Background: a toy robot's leg plate stands upright in a flat foot. This piece locks the two square to each other and is also the foot's outer point on the floor.

Datum: the corner where the leg's outer face meets the top of the foot.
- Leg: 3 thick, with an upright slot 5.4 high and 3.2 wide, centred 7.75 above the datum. A crank disc turns close to the leg's inner face, so nothing may come through.
- Foot: 3 thick (within 0.15); its edge is 3.5 outward.
- Floor: 6.5 below the datum, level with the foot's other two supports.
- Room: 12 outward and 22 upward.
- Load: the robot's weight, 1.4 N, on this point if it tips outward.
- A child fits it by hand; wood glue is allowed.
- Yearly need: 40,000.

Three jobs fit into one small hook, laser-cut from 3 mm plywood and standing on edge.

The upper end plugs into the leg with a tab 5.5 high, 0.1 over its slot. It is 2.6 long, so it stops 0.4 short of the leg's inner face and the crank disc passes freely.

Below it a notch 3.7 deep takes the foot's edge, with 0.2 to spare. The notch's upper side lies on the foot and squares the joint. It is 3.2 high, since the sheet varies; near its root a small round rib narrows it to 2.95 and crushes to suit. A foot thinner than that, down to 2.85, passes the rib with up to 0.1 of play, so it must be held against the notch's upper side while the glue sets. Glue fills the rest. The mouth is flared by 0.3.

The lower end reaches 6.5 below the foot's top, with corners of radius 1. The hook is 7 wide, which leaves 3.3 mm of wood both outside the notch and under it, ample for 1.4 N.

The part in FreeCAD (millimetres):

```python
"""Ankle key. Plugs into the leg, hooks round the foot's rail and is its third point on the ground. Origin where leg and foot meet."""

import FreeCAD as App
import Part
from FreeCAD import Vector

PLY = 3  # sanded sheet, within 0.15
PLY_PLAY = 0.2  # a slot is this much wider than the sheet, whose thickness scatters
GRIP = 0.1  # the rib leaves the notch half of this narrower than the nominal sheet
RIB_R = 1  # crush rib in a notch that grips across the sheet's thickness
EDGE_R = 3  # the hook's upper outer corner
LEAD_IN = 0.3
RAIL_TAB = 5.5
FOOT_RAIL = 10
SOLE = 6.5
ANKLE_W, ANKLE_H, ANKLE_TOE_R = 7, 10.5, 1
ANKLE_TAB_L = 2.6  # ends inside the leg, since the crank disc sweeps over it
ANKLE_NOTCH = (FOOT_RAIL - PLY) / 2 + PLY_PLAY


def plate(points):
    wire = Part.makePolygon([Vector(x, y, 0) for x, y in points + points[:1]])
    return Part.Face(wire).extrude(Vector(0, 0, PLY))


def foot_notch(depth):
    """Takes the foot across its thickness, running from a flared mouth toward +x. Its upper side, at y = 0, lies on the foot and squares the joint;
    the lower side has the play, and near its root a rib that crushes to suit the sheet."""
    low = -PLY - PLY_PLAY
    notch = plate([(0, low - LEAD_IN), (LEAD_IN, low), (depth, low), (depth, 0), (LEAD_IN, 0), (0, LEAD_IN)])
    rib = Part.makeCylinder(RIB_R, PLY, Vector(depth - RIB_R - LEAD_IN, GRIP / 2 - PLY - RIB_R, 0))
    return notch.cut(rib)


def corners(solid, test):
    """The upright edges whose place passes the test."""
    return [e for e in solid.Edges if near(e.CenterOfMass.z, PLY / 2) and test(e.CenterOfMass)]


def near(a, b):
    return abs(a - b) < 0.01


key = plate([
    (0, -SOLE),
    (ANKLE_W, -SOLE),
    (ANKLE_W, ANKLE_H),
    (-ANKLE_TAB_L + LEAD_IN, ANKLE_H),
    (-ANKLE_TAB_L, ANKLE_H - LEAD_IN),
    (-ANKLE_TAB_L, ANKLE_H - RAIL_TAB + LEAD_IN),
    (-ANKLE_TAB_L + LEAD_IN, ANKLE_H - RAIL_TAB),
    (0, ANKLE_H - RAIL_TAB),
])
key = key.makeFillet(EDGE_R, corners(key, lambda c: near(c.x, ANKLE_W) and near(c.y, ANKLE_H)))
key = key.makeFillet(ANKLE_TOE_R, corners(key, lambda c: near(c.y, -SOLE)))
key = key.cut(foot_notch(ANKLE_NOTCH))

result = key
Part.show(result)
```
